Two of these stand side by side as the spine of a patient lift's column; 120 are needed a year.
- Datum: lower end, front face and outer face.
- Welded to a foot plate below and a head plate 1345 mm above it.
- A guide rail's seat, 25 mm wide, is welded to the front face from 17 to 1017 up, and from 10 to 35 in from the outer face. The rail's centre is 25 in from the outer face.
- Thin cover sheets lie on the outer face, with M3 screws 16 and 44 behind the front face, at 19 up and every 217 above, six rows. Cable clips use the same pattern inside.
- On the right-hand one, five cables up to 5.6 mm thick cross from a side housing, 30 behind the front face, at 698, 726, 753, 778 and 803 up. The housing's three M3 posts stand at 726 (16 and 44 behind) and 836 (16 behind).
- Load: 430 N m, bending forward.
- Room: 50 mm inward, 90 deep.

The load bends the post fore and aft, so the section is deeper that way: S355 tube, 60 deep, 40 wide, 3 mm wall. At a row of screw holes its modulus is about 8400 mm³, and 430 N m gives 51 MPa.

The 40 mm front has 30 mm of flat between its corners, enough for the 25 mm rail seat to lie flat. The 3 mm wall takes M3 threads directly, so the cover sheets need no nuts.

The cable holes lie on the middle of the side walls, where bending stress is least. They are 12 mm in one wall, to hold grommets, and 20 mm in the other, where the cables pass free.

I drill both posts alike, though cables cross only the right one. One drilling jig then does for both. The tube is sawn to 1345 mm, and drilled and tapped after welding so that the holes stay true to the finished spine. By then only 208 mm lies between the posts, so I drill from outside through to the inner walls, and tap those by hand. The left post is thus drilled as the right one turned half round, with its wide holes outward too.

The part in CadQuery (millimetres):

```python
"""Upright, as the right-hand one stands. The cables pass the outer wall's wide holes free, between grommets in the inner wall and in the side housing.

Z counts from the floor, with the lower end at 207. X and Y count from the tube's middle: the front face is at X = 30, the outer face at Y = -20.
"""

import cadquery as cq

BEAM_H = 70
BEAM_Z = 145
BEAM_TOP = BEAM_Z + BEAM_H / 2
TUBE_R = 5
COLUMN_TOP = 1560
CAP_T = 2
SHELL_TOP = COLUMN_TOP - CAP_T
SEAM_X = -116
SCREW_X = (SEAM_X - 14, SEAM_X + 14)
SCREW_Z = [226 + 217 * k for k in range(6)]
POSTS = [(SCREW_X[0], 933), (SCREW_X[1], 933), (SCREW_X[1], 1043)]
PORT_Z = {"actuator": 905, "sensor": 933, "link": 960, "stop": 985, "handset": 1010}  # cable ways into the column
SEAT_T = 15
FOOT_T = 12
HEAD_T = 6
FOOT_TOP = BEAM_TOP + SEAT_T + FOOT_T
UPRIGHT_D, UPRIGHT_W, UPRIGHT_WALL = 60, 40, 3
UPRIGHT_TOP = SHELL_TOP - HEAD_T
PORT_D = 12


def holes(points, s, d):
    """Holes, at (x, z), through the wall that looks along Y * s."""
    return (
        cq.Workplane("XZ", origin=(0, s * UPRIGHT_W / 2, 0))
        .pushPoints(points)
        .circle(d / 2)
        .extrude(s * UPRIGHT_WALL)
    )


def box_tube(z, width, height, wall, length, radius=TUBE_R):
    plane = cq.Workplane("XY", origin=(0, 0, z))
    outer = plane.rect(width, height).extrude(length).edges("|Z").fillet(radius)
    inner = plane.rect(width - 2 * wall, height - 2 * wall).extrude(length).edges("|Z").fillet(radius - wall)
    return outer.cut(inner)


result = box_tube(FOOT_TOP, UPRIGHT_D, UPRIGHT_W, UPRIGHT_WALL, UPRIGHT_TOP - FOOT_TOP)
for s, port in ((-1, 20), (1, PORT_D)):
    result = result.cut(holes([(x - SEAM_X, z) for x in SCREW_X for z in SCREW_Z], s, 3))
    result = result.cut(holes([(0, z) for z in PORT_Z.values()], s, port))
result = result.cut(holes([(x - SEAM_X, z) for x, z in POSTS], -1, 3))
```
